On firm ground a drone stands on soft feet at the ends of its skids. On soft or uneven ground the feet sink, and the middle of the skid comes down too. It needs a cushion there.

- Skid: plain 20 mm tube.
- The cushion fills the space between two leg fittings, whose inner faces are 333 mm apart. It goes on before the fittings, from the tube's end.
- On flat ground the surface lies 22 mm below the skid's axis, and the cushion must stay clear of it.
- It must not slide or spin under its own weight.
- It should add little mass and not soak up water.
- Need: 100 a year.

The section is the same all along, so I cut the sleeve from extruded foam tube. Closed-cell foam keeps water out.

It is 40 mm across, which leaves 2 mm to flat ground. The cushion therefore stays off flat, firm ground, and takes its share as soon as the feet sink or squash by those 2 mm. The foam under the tube is about 10 mm thick.

The bore is 19.4 mm, 0.6 mm less than the skid, so the foam grips the tube by its own stretch and can still be pushed along it. At 333 mm it fills the gap between the fittings, which stop it from travelling. One square cut at each end is all the work there is, with no profile and no tooling.

The model, in build123d:

```python
"""Foam sleeve."""

from build123d import *

SKID_D = 20
LEG_X = 180
FOAM_D = 40
SKID_TEE_LONG = 27
ADD, CUT = Mode.ADD, Mode.SUBTRACT
UPWARD = (Align.CENTER, Align.CENTER, Align.MIN)


def disc(d, z0, z1, at=((0, 0),), mode=ADD, on=Plane.XY):
    """A round boss, or with CUT a hole, at each point of a plane."""
    with Locations(*[on.location * Pos(x, y, z0) for x, y in at]):
        Cylinder(d / 2, z1 - z0, align=UPWARD, mode=mode)


FOAM_LONG, FOAM_BORE = 2 * LEG_X - SKID_TEE_LONG, SKID_D - 0.6

with BuildPart() as sleeve:
    disc(FOAM_D, 0, FOAM_LONG)
    disc(FOAM_BORE, 0, FOAM_LONG, mode=CUT)

result = sleeve.part
```
